I need a hinge pin for a robot's suspension links, the same at both ends of two links: four a year.

At each hinge two nylon parts lie side by side. One is a fixed lug, 6 mm wide, with a 2.97 mm hole. The other is the link's eye, 6 mm wide, with a 3.1 mm hole, and there is a gap of 0.3 mm between them. The pin must stay still in the lug while the link swings on it by about 19 degrees each way. The link pulls or pushes with up to 80 N at the middle of its eye.

The pin must not creep out under shaking, and the crew must be able to take it out with pliers and a punch. The link must not be pinched.

The eye hangs beside the lug, so the pin is a cantilever. The load acts 3.6 mm from where the lug begins to grip, past its lead-in: 80 x 3.6 / 2.65 = 109 MPa on a 3 mm pin. C45 bears that.

Ground to 3 mm, the pin is 0.03 mm tight in the lug and has 0.1 mm of play in the eye, so the movement stays where it should.

The tight fit alone could creep in nylon, so a clip sits at each end, in a groove of 2.3 mm diameter. The parts take up 12.3 mm. I add 0.25 mm at each end, so the clips don't pinch the link. The grooves are 0.7 mm wide for 0.6 mm clips, and 1.3 mm of pin stands beyond each. That makes 16.8 mm in all.

Both ends are alike, with 0.3 mm chamfers to start the pin, so it can't be fitted the wrong way round.

The model, in FreeCAD:

```python
"""Link pin."""

import FreeCAD as App
import Part
from FreeCAD import Vector

BEARING_684 = (4, 9, 4, 5.6)
BEARING_686 = (6, 13, 5, 8.2)
CLIPS = {2.3: ("Small clip", 6, 0.6), 3.2: ("Large clip", 7, 0.6), 4: ("King clip", 9, 0.7)}  # DIN 6799, by the groove's diameter: outside diameter, thickness
GROOVE_PLAY, PIN_END = 0.1, 1.3  # the pin goes on past the groove
SLIP = 0.01  # off a shaft that slides through its bearings by hand
PIN_D = 3
GAP = 0.3
ARM_Y = (-17, 18)
FORK_HALF = 13
LINK_W = 6
KING_Z = 54
KING_L = 16
NOSE_AXLE_D = BEARING_684[0] - SLIP  # g6 in the 684 bearings; it is tight only in the fork's legs
NOSE_FORK_HALF = 12.5
CROWN_Z = 42
HORN_T = 3
TRACK_ROD_T = 5
PINS = {
    "Arm pin": (PIN_D, ARM_Y[1] - ARM_Y[0], 2.3),
    "Hinge pin": (PIN_D, 2 * FORK_HALF, 2.3),
    "Link pin": (PIN_D, 2 * LINK_W + GAP, 2.3),
    "Steering pin": (PIN_D, HORN_T + GAP + TRACK_ROD_T, 2.3),
    "King pin": (BEARING_686[0], KING_Z + KING_L - CROWN_Z, 4),
    "Nose axle": (NOSE_AXLE_D, 2 * NOSE_FORK_HALF, 3.2),
}
PIN_FLOAT = 0.25  # between a clip and the eye beside it


def turned(profile):
    """A solid of revolution about z, from (radius, z) corners."""
    points = [Vector(r, 0, z) for r, z in profile]
    face = Part.Face(Part.makePolygon(points + points[:1]))
    return face.revolve(Vector(0, 0, 0), Vector(0, 0, 1), 360)


def pin_profile(name):
    """(radius, z) of a hinge pin from its middle to one end."""
    d, grip, groove = PINS[name]
    a = grip / 2 + PIN_FLOAT
    b = a + CLIPS[groove][2] + GROOVE_PLAY
    end = b + PIN_END
    return [(d / 2, a), (groove / 2, a), (groove / 2, b), (d / 2, b), (d / 2, end - 0.3), (d / 2 - 0.3, end), (0, end)]


name = "Link pin"

half = pin_profile(name)
pin = turned([*half, *[(r, -z) for r, z in reversed(half)]])

result = pin
Part.show(result)
```
